This is the last, upright piece of a manipulator's hollow forearm, which is also the suction duct for the gripper hanging below it. Measured up from its lower end, the preceding tube (70 mm square, 3 mm walls, 5 mm corners) arrives sloping down at 32° to the horizontal, and its centre line meets the upright axis at 67.2 mm; a 70 mm square end plate closes the bottom and carries the tool and sack, 450 N together, and a push-in elbow for vacuum sensing, with an M5 stub 4 mm long, must enter one side wall below a button box whose open underside is 32 mm up. The joints must be airtight at 200 mbar of vacuum, and the firm builds 60 machines a year.

The duct should keep its section round the last bend, so this piece is sawn from the same 70 x 70 x 3 mm S355 box tube. The turn from 32° to upright is 58°. A mitre of 29° on each tube gives two equal outlines that meet edge to edge for an airtight weld. The lower end is cut square for the end plate.

On the centre line it is 67.2 mm long, with about 48 mm on the short side and 87 mm on the long side. Strength isn't the question: 450 N over roughly 790 mm² of wall is 0.6 MPa.

The M5 sensing thread goes through one side wall, 18 mm above the end. There it reads the pressure close to the gripper, and the fitting's tube can turn straight up into the open box 14 mm higher. A 3 mm wall gives nearly four turns, enough for a fitting that carries no load.

CAD program (CadQuery, mm):

```python
"""Forearm foot, lying along x: the centre lines meet at x = 0, and the lower end is at x = 67.2, so up is -x."""

from math import radians, tan
import cadquery as cq

ARM = 70
ARM_WALL = 3
ARM_R = 5
ARM_MID, ARM_REACH, ARM_MID_FOOT, ARM_FOOT, ARM_SLOPES = 605, 920, -616, -880, (45, 32)
SENSE_UP = 18

length = ARM_MID_FOOT - (ARM_REACH - ARM_MID) * tan(radians(ARM_SLOPES[1])) - ARM_FOOT
start = (ARM_SLOPES[1] - 90) / 2  # slope of the mitre at the upper end


def rounded_bar(w, h, r):
    return (
        cq.Workplane("YZ", origin=(-ARM, 0, 0))
        .rect(w, h)
        .extrude(length + 2 * ARM)
        .edges("|X")
        .fillet(r)
    )


def box_section(w, h, wall, r):
    return rounded_bar(w, h, r).cut(rounded_bar(w - 2 * wall, h - 2 * wall, r - wall))


# side view of the tube between its two end cuts
mitre = ARM * tan(radians(start))
side = (
    cq.Workplane("XZ")
    .polyline([(-mitre, -ARM), (length, -ARM), (length, ARM), (mitre, ARM)])
    .close()
    .extrude(ARM, both=True)
)

sense_hole = cq.Workplane("XZ", origin=(length - SENSE_UP, 0, 0)).circle(5 / 2).extrude(-ARM)

result = box_section(ARM, ARM, ARM_WALL, ARM_R).intersect(side).cut(sense_hole)
```
